We need the side plate that hangs one side of a prosthetic hand on its wrist pivot. It goes on last, when the other side is already fixed.

Datum: the wrist axis, and the hand's middle plane.

- Pivot nut: 6.96 mm in diameter, with two flats 5.96 mm apart on its last 1.8 mm. It ends 26.5 mm from the middle plane. An M5 bolt from outside draws it tight, and the lug must stop it turning.
- Friction washer: presses on the lug at 25 mm with 780 N. Friction gives up to 1.4 N m on this side.
- Palm frame: a flat face 10 mm behind the axis, with 2.9 mm holes for M2.5 screws 25 mm from the middle plane, 13 and 27 mm above the axis. The screws reach 3.8 mm in.
- Tilt stop: a fixed 4.5 mm screw head, 8.8 mm below the axis, must end the tilt at 20° each way.
- The forearm's plate lies 11.5 mm below the axis.
- Forearm's ear: inside the friction washer, 19.5 to 24 mm from the middle plane. At any tilt it stands up to 7.5 mm above the axis.
- Thumb drive: two gears with 8 mm hubs, 2.5 mm in front of the axis, 17.1 and 28.3 mm above it. Hubs and shafts reach out to 24.5 mm from the middle plane; the 12 mm teeth end at 21.2 mm.
- A thin cable must be tied to the outer face, 11 mm up.

30 a year.

The flats on the nut let the lug act as the spanner. A 6 x 7 mm pocket, 1.5 mm deep, keys them, and its chamfered mouth guides the nut in. With a 3 mm plate, 1.5 mm of floor remains for the bolt to clamp.

Three millimetres is too thin for M2.5 threads in its edge. A foot on the inside doubles the width to 6 mm there, which leaves 1.75 mm on each side of the thread. At 1.4 N m the screws, 14 mm apart, share a couple of about 100 N.

There is no dowel: the clearance in the frame's holes lets the lug settle on the pivot before the screws are tightened.

A 10 mm radius round the axis clears the forearm plate by 1.5 mm. The stop slot, 4.7 mm wide, opens through this rim, and its ends meet the screw head at 20°. Two 3 mm holes take the cable tie. I mill it from 6061, mostly from the inside.

The model, in build123d:

```python
"""Right lug. It goes on last, and its screws' clearance lets it find its place on the pivot."""

from math import acos, atan2, cos, dist, pi, radians, sin
from build123d import *

PITCH = {1.6: 0.35, 2: 0.4, 2.5: 0.45, 3: 0.5, 4: 0.7, 5: 0.8, 6: 1, 8: 1.25}
CLEAR = {1.6: 1.8, 2: 2.4, 2.5: 2.9, 3: 3.4, 5: 5.3, 8: 8.4}
LEAD_IN = 0.3
MOUNT_THREAD = 4.6
FRAME_Y = 10
LEG_BOTTOM = 9
LEG_IN = 22
LUG_TIE_Z = 11
LUG_TIE_HOLES = (-3.9, 1.6)
LUG_TIE_HOLE_D = 3
TILT = 20
EAR_X = 19.5
EAR_T = 4.5
FRICTION_T = 1
LUG_X = EAR_X + EAR_T + FRICTION_T
KEY_POCKET = (6, 7)
KEY_DEPTH = 1.5
KEY_CORNER = 1.5
LUG_T = 3
LUG_R = 10
LUG_FRONT = -5
LUG_FOOT_Y = 3.5
LUG_TOP = 31
LUG_SCREWS = (13, 27)
TILT_STOP_R, TILT_STOP_D = 8.8, 4.5


def polar(radius, angle):
    """y and z of a pin at that radius, turned from z toward the palm."""
    return -radius * sin(radians(angle)), radius * cos(radians(angle))


def ray(centre, radius, angle):
    return centre[0] + radius * cos(angle), centre[1] + radius * sin(angle)


def tangent(a, b):
    """The direction, in radians, of the outward normal of the line that runs from circle a to circle b; each is (u, v, radius)."""
    return atan2(b[1] - a[1], b[0] - a[0]) - acos((a[2] - b[2]) / dist(a[:2], b[:2]))


def outline(*circles):
    """A sketch drawn anticlockwise round circles (u, v, radius); radius 0 is a corner, and a negative one a hollow."""
    normals = [tangent(a, b) for a, b in zip(circles, circles[1:] + circles[:1])]
    with BuildSketch() as sketch:
        with BuildLine():
            for k, a in enumerate(circles):
                b, before, after = circles[(k + 1) % len(circles)], normals[k - 1], normals[k]
                if a[2]:
                    turn = (after - before) % (2 * pi) - (2 * pi if a[2] < 0 else 0)
                    ThreePointArc(*(ray(a, a[2], before + turn * share) for share in (0, 0.5, 1)))
                Line(ray(a, a[2], after), ray(b, b[2], after))
        make_face()
    return sketch.sketch


def rounded(*corners):
    """A sketch of a polygon, anticlockwise; each corner is (u, v, fillet radius)."""
    circles = []
    for k, (u, v, radius) in enumerate(corners):
        a, b = corners[k - 1], corners[(k + 1) % len(corners)]
        way = atan2(v - a[1], u - a[0])
        turn = (atan2(b[1] - v, b[0] - u) - way + pi) % (2 * pi) - pi
        radius = radius if turn > 0 else -radius
        circles.append((*ray((u, v), radius / cos(turn / 2), way + turn / 2 + pi / 2), radius))
    return outline(*circles)


def panel(u0, u1, v0, v1, radius=0):
    return rounded((u0, v0, radius), (u1, v0, radius), (u1, v1, radius), (u0, v1, radius))


def arc_slot(radius, start, end, width):
    with BuildSketch() as sketch:
        with BuildLine(mode=Mode.PRIVATE):
            arc = ThreePointArc(*(polar(radius, a) for a in (start, (start + end) / 2, end)))
        SlotArc(arc, width)
    return sketch.sketch


def across(sketch, width, at=0, mode=Mode.ADD):
    """Extrudes a sketch in y and z along x, over a width that is centred on at."""
    extrude(Plane.YZ.offset(at) * sketch, width / 2, both=True, mode=mode)


def bore(at, way, d, depth, lead=0):
    """A hole that starts at a point and runs along way, with a lead-in at its mouth."""
    with Locations(Plane(at, z_dir=way)):
        Cylinder(d / 2, depth, align=(Align.CENTER, Align.CENTER, Align.MIN), mode=Mode.SUBTRACT)
        if lead:
            Cone(d / 2 + lead, d / 2, lead, align=(Align.CENTER, Align.CENTER, Align.MIN), mode=Mode.SUBTRACT)


def tapped(at, way, d, depth):
    """A blind thread at its major diameter, and the core hole two pitches deeper."""
    bore(at, way, d, depth)
    bore(at, way, d - PITCH[d], depth + 2 * PITCH[d])


def cross_holes(d, *points):
    """Holes along x, right through, at (y, z)."""
    with Locations(*(Plane((0, *p), z_dir=(1, 0, 0)) for p in points)):
        Cylinder(d / 2, 200, mode=Mode.SUBTRACT)


def lug(side, profile):
    """A plate on the wrist bolt, with a pocket that keys the pivot and a foot that is screwed to the frame."""
    middle, (y, z) = side * (LUG_X + LUG_T / 2), KEY_POCKET
    pocket = panel(-y / 2, y / 2, -z / 2, z / 2, KEY_CORNER)
    across(profile, LUG_T, middle)
    across(rounded((LUG_FOOT_Y, LEG_BOTTOM, 1), (FRAME_Y, LEG_BOTTOM, 0), (FRAME_Y, LUG_TOP, 0), (LUG_FOOT_Y, LUG_TOP, 1)), LUG_X - LEG_IN, side * (LUG_X + LEG_IN) / 2)
    across(arc_slot(TILT_STOP_R, 180 - TILT + 0.6, 180 + TILT - 0.6, TILT_STOP_D + 0.2), LUG_T, middle, Mode.SUBTRACT)
    cross_holes(CLEAR[5], (0, 0))
    across(pocket, KEY_DEPTH, side * (LUG_X + KEY_DEPTH / 2), Mode.SUBTRACT)
    extrude(Plane((side * (LUG_X + LEAD_IN), 0, 0), x_dir=(0, 1, 0), z_dir=(-side, 0, 0)) * pocket, LEAD_IN, taper=-45, mode=Mode.SUBTRACT)
    for z in LUG_SCREWS:
        tapped((side * LUG_X, FRAME_Y, z), (0, -1, 0), 2.5, MOUNT_THREAD)


with BuildPart() as part:
    lug(1, outline((0, 0, LUG_R), (FRAME_Y, LUG_TOP, 0), (LUG_FRONT + 1, LUG_TOP - 3, 3)))
    cross_holes(LUG_TIE_HOLE_D, *((y, LUG_TIE_Z) for y in LUG_TIE_HOLES))

result = part.part
```
